Users of an aquarium chiller open and shut each of its two water valves with this part, by half a turn against an estimated 0.65 N m and often with wet hands. Measured down from the top of the valve's plug, on its axis, the plug has a hexagon socket 10.5 mm across flats and 12.5 mm deep; the fixed body has a quarter-ring lug of 9.9 to 12.2 mm radius, from 0.3 to 4.5 mm down and centred 90° from the hose, and a bead 26.6 mm across whose underside lies at 7.3 mm, above a 24.4 mm barrel. Water at up to 0.48 bar pushes the plug, 18.2 mm wide at its seal, up against this part, a hose nut, when run back, leaves 17 mm of radius free, and 8,000 are made a year.

The knob has to turn without rising, so three hooks snap under the body's bead. They overlap it by 0.7 mm and leave 0.2 mm of play. The water's lift is 0.048 x 260 mm² = 12 N, or 4 N a hook. Polypropylene lets the skirt bend over the bead without cracking.

The hooks' upper faces are undercuts. A window through the top above each hook lets a blade of the mould form that face, so the mould opens straight without slides.

At 33 mm across, the knob clears the hose nut by 0.5 mm. Finger and thumb each push with 0.65 / 0.033 = 20 N, and nine flutes about 1 mm deep help wet hands.

A hollow hexagon, 10.3 mm across flats and 7 mm long, drives the plug. Its hollow keeps the wall thin, so the top does not sink over it. A quarter-ring lug inside meets the body's lug at both ends of 360 − 90 − 90 = 180°. Solid, this lug would be 2.8 mm thick under a top of only 2.3 mm, and the top would sink there. So it is hollowed from below and from the axis side, which leaves walls of 1.4 mm along its outside and at both ends. That is 1.4 / 2.3 = 0.6 of the top, the usual limit for a rib. The end faces keep their full size.

The model, in build123d:

```python
"""Knob. z = 0 lies 44.5 mm below the top of the valve's plug; z points up, and the hose toward -Y."""

import math
from build123d import *

DRAFT = 1
SHUT_OFF = 3  # least draft where a mould's steel shuts on steel
BODY_R = 12.2
BODY_TOP = 44.5
KNOB_R = 16.5
KNOB_Z = 35
DRIVE_AF = 10.5
LUG_H = 4.2
LUG_WALL = 1.4  # a thicker one would sink the top


def turned(*profile):
    with BuildPart() as body:
        with BuildSketch(Plane.XZ):
            Polygon(*profile, align=None)
        revolve(axis=Axis.Z)
    return body.part


def post(d, height, draft=DRAFT):
    return turned((0, 0), (d / 2, 0), (d / 2 - abs(height) * math.tan(math.radians(draft)), height), (0, height))


HOOK_Z = KNOB_Z + 2


def stop_lug(z, angle, height, inner_r):
    """A quarter of a ring: one on the body and one under the knob leave half a turn."""
    with BuildPart() as lug:
        with BuildSketch(Plane.XY.offset(z)):
            Circle(BODY_R)
            Circle(inner_r, mode=Mode.SUBTRACT)
            Rectangle(20, 20, rotation=angle, align=Align.MIN, mode=Mode.INTERSECT)
        extrude(amount=height, taper=0.6)
    return lug.part


def knob_windows():
    with BuildPart() as windows:
        with Locations((0, 0, HOOK_Z)):
            add(turned((12.55, 0), (13.75, 0), (13.95, 15), (12.55 - 15 * math.tan(math.radians(SHUT_OFF)), 15)))
        with BuildSketch(Plane.XY.offset(HOOK_Z)), PolarLocations(13, 3, 90):
            Rectangle(6, 5.1)
        extrude(amount=15, taper=-SHUT_OFF, mode=Mode.INTERSECT)
    return windows.part


with BuildPart() as hooks:
    add(turned((13.7, KNOB_Z), (14.5, KNOB_Z), (14.5, HOOK_Z), (12.6, HOOK_Z), (12.6, HOOK_Z - 0.5)))
    with BuildSketch(), PolarLocations(13, 3, 90):
        Rectangle(6, 5)
    extrude(amount=BODY_TOP, mode=Mode.INTERSECT)
with BuildPart() as lug:
    add(stop_lug(BODY_TOP, 225, -LUG_H, 9.4))
    with BuildSketch(Plane.XY.offset(BODY_TOP - LUG_H - 1)):  # hollow, open below and toward the axis
        Circle(BODY_R - LUG_WALL)
        with Locations((0, -LUG_WALL * math.sqrt(2))):
            Rectangle(20, 20, rotation=225, align=Align.MIN, mode=Mode.INTERSECT)
    extrude(amount=LUG_H + 2, taper=0.6, mode=Mode.SUBTRACT)
with BuildPart() as knob:
    with BuildSketch(Plane.XZ) as profile:
        with BuildLine():
            Polyline((0, BODY_TOP + 3), (0, BODY_TOP), (13.55, BODY_TOP), (13.7, KNOB_Z), (KNOB_R, KNOB_Z), (KNOB_R - 0.25, BODY_TOP + 1.5))
            TangentArc((0, BODY_TOP + 3), (KNOB_R - 0.25, BODY_TOP + 1.5), tangent=(1, 0))
        make_face()
        fillet(profile.vertices().sort_by(Axis.X)[-2], 1.5)
    revolve(axis=Axis.Z)
    with Locations((0, 0, KNOB_Z + 2)), PolarLocations(KNOB_R + 3, 9, 30):
        add(post(8, 16, -DRAFT), mode=Mode.SUBTRACT)
    with BuildSketch(Plane.XY.offset(BODY_TOP)):  # drives the plug
        RegularPolygon(DRIVE_AF / 2 - 0.1, 6, major_radius=False)
    extrude(amount=-7, taper=0.6)
    with Locations((0, 0, BODY_TOP)):
        add(post(7, -7, -DRAFT), mode=Mode.SUBTRACT)
    add([lug.part, hooks.part])
    add(knob_windows(), mode=Mode.SUBTRACT)

result = knob.part
```
